Inside a robot's wrist joint the motor shaft spins at up to 6,060 rpm round the supply wires. A part fixed to the joint's output must shield the wires and carry the output's angle back to an encoder.

Distances run from the output end, in mm.

1. Output flange: bore Ø9, from 0 to 5, to be gripped without screws.
2. Motor shaft: bore Ø11, from 5.4 to 69.4. No contact.
3. Encoder: a shim of 9.1 bore and Ø12 rests at 73.5; above it a ring of Ø9 bore spans 74.5 to 78.7. An M2 set screw at 77.1 locks it.
4. A grommet above begins at 79.7.
5. At the output end a rubber bush, shank Ø6.9 × 5, needs 0.2 squeeze all round.
6. In one joint of three, a Ø6.96 × 16 slip ring is glued in at the encoder end instead. One version serves all.
7. Loads: wire twist and a 10 g ring.
8. Yearly need: 9,000.

The shaft's Ø11 bore leaves room for a Ø10 tube with 0.5 mm all round. The bush sets the bore at 6.5 mm. Hard-drawn 304 stainless tube comes close to these sizes, so only the ends are worked, and it needs no plating that would upset the fits.

- The output end is ground to Ø9.03 over 5 mm, a 0.03 mm press in the flange. Its shoulder stops it at depth.
- The encoder end is turned to Ø8.96, so the ring slides on. The step to Ø10 carries the shim.
- A flat 3.5 mm long gives the set screw a seat, so that the ring cannot turn on the tube and no burr rises on the round.
- A Ø7 seat, 16 mm deep, takes the slip ring. Under the flat this leaves 0.7 mm of steel, enough for so light a load.

The tube is 78.5 mm long and ends 1.2 mm below the grommet.

CAD program (build123d, mm):

```python
"""Small cable tube. Z = 0 is the joint's origin: the output end lies at Z = -49.35, the encoder end at Z = 29.15."""

from dataclasses import dataclass
from build123d import *

SLIP = 0.04  # play of pilots and bonded seats, on the diameter
PRESS = 0.03  # interference of ground press seats, on the diameter
BAND_SEAT = 1  # depth under the outside
BAND_STRETCH = 0.015  # share by which the seam's rubber band is moulded under size
LIP_WALL = 3
SEAM_GAP = 1  # lip to the next housing, filled by the wear ring
ROOM_WALL = 3
STATOR_WALL = 2.5  # to the bus plug's way
SEAL_WIDTH = 3
SEAL_LEDGE = 1
TUBE_D, TUBE_BORE, TUBE_SEAT, TUBE_FLAT, TUBE_FLAT_L = 10, 6.5, 9, 4.2, 3.5
REAR_BEARING = ("6802", 24, 5)  # name, outside, width; clearance C3, as both its rings are pressed
PRELOADS = {24: (23.6, 19.5, 0.3, 35, 1), 32: (31.6, 26.4, 0.4, 50, 1.6)}  # wave washers by bearing: outside, bore, strip, newtons, working height
PLATE_T = 10
PLATE_PILOT = 2.3
WINDING_GAP = 0.6
FRICTION_T = 2
STAR_T = 1.5
FRICTION_WASHER_T = 1
WAVE_T = 1.5
SHIM_T = 0.5
MOTOR_RING_T = 2.5
OUTPUT_RING_T = 1.5
RING_GAP, READER_CHIP_T = 0.4, 0.9
MOTOR_SHIM_T = 0.5
OUTPUT_SHIM_T = 1
RING_HUB_H = 4.2
RING_SCREW_ANGLE = 180
SOLENOID_ANGLE = 120
POST_L = 8
CAP_POST_L = 5
BOARD_T = 1.6
GUARD_T = 1.5
READER_POST_L = 5
SLIP_RING_D = 7
SLIP_RING_L = 16


@dataclass(frozen=True)
class Size:
    """A joint module. Its axis is Z, with the output below and the cap above; its port points along X through the origin."""
    name: str
    r: float  # housing
    out: float  # origin to the housing's output end
    port: float  # origin to the port's shoulder
    blend: float
    rim: float  # height of the sloping rim on the axis
    slope: float
    top: float  # crown of the cap
    crown: tuple  # its middle toward the port, and its radius
    edge: float  # radius of the cap's shoulder
    band: float
    seam_m: float  # seam screws: thread, length, count
    seam_l: float
    seam_n: int
    frame: int  # strain wave gear with its crossed roller bearing
    gear_nm: tuple  # rated, repeated peak and momentary torque
    gear_d: float
    gear_l: float
    gear_pcd: float
    gear_m: float
    gear_n: int
    gear_screw_l: float
    race_l: float
    brim: float
    spline_d: float
    spline_l: float
    spline_pcd: float
    spline_screw_l: float
    bearing: tuple  # front bearing of the motor shaft
    motor_d: float  # frameless motor
    stack: float
    winding: float
    gap_d: float
    rotor_bore: float
    slots: int
    brake_spring: tuple  # turns, strip and newtons; the brakes slip at 68, 35 and 14 N m, about twice what weight and payload ask
    pin_r: float  # brake pin
    guard_r: float
    way_w: float  # the bus plug's way from the port to the board: width, the funnel's mouth, and its floor above the port's axis
    mouth_r: float
    funnel_z: float
    sockets: tuple  # middle and turn of the drive board's sockets: bus by the tube, bus by the port, motor, brake, encoder, slip ring
    capacitors: tuple  # middles of the bridge's bulk capacitors
    amps: float  # from the bus at rated torque and full speed, with losses
    rated: float  # N m
    peak: float
    speed: float  # degrees a second

    # radii
    lip_r = property(lambda s: s.r - BAND_SEAT)
    band_r = property(lambda s: s.lip_r * (1 - BAND_STRETCH))
    spigot_r = property(lambda s: s.lip_r - LIP_WALL)
    room_r = property(lambda s: s.r - ROOM_WALL)
    plate_r = property(lambda s: s.room_r - 0.5)
    board_r = property(lambda s: s.room_r - 0.7)
    post_r = property(lambda s: s.r - 7)
    star_r = property(lambda s: s.pin_r + 1)
    recess_r = property(lambda s: s.star_r + 0.7)
    tooth_r = property(lambda s: s.frame * 2.54 / 2)
    way_r = property(lambda s: s.motor_d / 2 + STATOR_WALL)
    notch_r = property(lambda s: s.r - 8.5)
    # along a seam, from the port's shoulder
    lip = property(lambda s: s.band - SEAM_GAP)
    seam_z = property(lambda s: s.lip / 2)
    reach = property(lambda s: s.out + s.band)
    # heights on the axis
    z_web = property(lambda s: s.gear_l - s.out)
    z_seat = property(lambda s: s.z_web + SEAL_WIDTH + SEAL_LEDGE)
    z_floor = property(lambda s: s.z_seat + s.bearing[2])
    z_bearing = property(lambda s: s.z_seat + PRELOADS[s.bearing[1]][4])
    z_shoulder = property(lambda s: s.z_bearing + s.bearing[2])
    z_stack = property(lambda s: s.z_floor + WINDING_GAP + s.winding)
    z_plate = property(lambda s: s.z_stack + s.stack + s.winding + WINDING_GAP + PLATE_PILOT)
    z_star = property(lambda s: s.z_plate + REAR_BEARING[2] + FRICTION_T)
    z_flat = property(lambda s: s.z_star + STAR_T / 2)
    z_wave = property(lambda s: s.z_star + STAR_T + FRICTION_WASHER_T)
    z_clip = property(lambda s: s.z_wave + WAVE_T + SHIM_T)
    z_ring = property(lambda s: s.z_board - READER_CHIP_T - RING_GAP - MOTOR_RING_T)
    z_ring_seat = property(lambda s: s.z_ring - MOTOR_SHIM_T)
    z_deck = property(lambda s: s.z_plate + PLATE_T)
    z_board = property(lambda s: s.z_deck + POST_L)
    z_guard = property(lambda s: s.z_board + BOARD_T + POST_L)
    z_reader = property(lambda s: s.z_board + BOARD_T + READER_POST_L)
    z_output_ring = property(lambda s: s.z_reader - READER_CHIP_T - RING_GAP - OUTPUT_RING_T)
    z_output_seat = property(lambda s: s.z_output_ring - OUTPUT_SHIM_T)
    z_tube = property(lambda s: s.z_output_ring + RING_HUB_H - 0.2)
    z_boss = property(lambda s: s.z_guard + GUARD_T + CAP_POST_L)
    # frames
    port_plane = property(lambda s: Plane((s.port, 0, 0), x_dir=(0, 0, 1), z_dir=(1, 0, 0)))
    rim_plane = property(lambda s: Plane(Location((0, 0, s.rim), (0, -s.slope, 0))))
    solenoid = property(lambda s: Rot(0, 0, SOLENOID_ANGLE) * Pos(s.pin_r, 0, s.z_deck))


SMALL = Size("Small", r=31.5, out=41.35, port=36, blend=4.4, rim=28.5, slope=15, top=47, crown=(6, 140), edge=6, band=8, seam_m=3, seam_l=8, seam_n=6,
             frame=11, gear_nm=(6, 12, 25), gear_d=56, gear_l=17, gear_pcd=50, gear_m=2.5, gear_n=6, gear_screw_l=18, race_l=9, brim=2,
             spline_d=43, spline_l=5, spline_pcd=35, spline_screw_l=16, bearing=REAR_BEARING,
             motor_d=40, stack=8, winding=3.6, gap_d=25.5, rotor_bore=17, slots=12, brake_spring=(1, 0.28, 50), pin_r=20, guard_r=11.5,
             way_w=14, mouth_r=21, funnel_z=0,
             sockets=((16, -8.5, 62), (16, 8.5, 118), (-0.5, -18, 0), (-19.5, 13, 120), (-10.3, -19, 0), (20.5, -12.8, 60)),
             capacitors=((0, 22.5),), amps=1.5, rated=6, peak=12, speed=360)
UP = (Align.CENTER, Align.CENTER, Align.MIN)


def half_section(*corners):
    """The sketch of a turned piece: corners (r, z), or (r, z, size) for a chamfer, or (r, z, -size) for a fillet."""
    with BuildSketch(Plane.XZ) as sketch:
        with BuildLine():
            Polyline([corner[:2] for corner in corners], close=True)
        make_face()
        for r, z, size in (corner for corner in corners if len(corner) == 3):
            vertex = sketch.vertices().sort_by_distance((r, z, 0))[0]
            if size > 0:
                chamfer(vertex, size)
            else:
                fillet(vertex, -size)
    return sketch.sketch


def radial(r, z, count=1, start=0):
    """Places round a cylinder, with Z pointing outward."""
    return [Rot(0, 0, start + 360 * k / count) * Pos(r, 0, z) * Rot(0, 90, 0) for k in range(count)]


s = SMALL

bore, low, high = TUBE_BORE / 2, (TUBE_SEAT + PRESS) / 2, (TUBE_SEAT - SLIP) / 2
shoulder, floor = -s.out - SEAL_WIDTH, s.z_tube - SLIP_RING_L
mouth = [(SLIP_RING_D / 2, s.z_tube, 0.3), (SLIP_RING_D / 2, floor), (bore, floor)] if s is SMALL else [(bore, s.z_tube, 0.3)]
with BuildPart() as part:
    revolve(half_section((bore, -s.reach, 0.3), (low, -s.reach, 0.3), (low, shoulder), (TUBE_D / 2, shoulder), (TUBE_D / 2, s.z_output_seat),
                         (high, s.z_output_seat), (high, s.z_tube, 0.3), *mouth), Axis.Z)
    with Locations(radial(TUBE_FLAT, s.z_tube, start=RING_SCREW_ANGLE)):
        Box(2 * TUBE_FLAT_L, TUBE_D, 1, align=UP, mode=Mode.SUBTRACT)  # for the encoder ring's screw

result = part.part
```
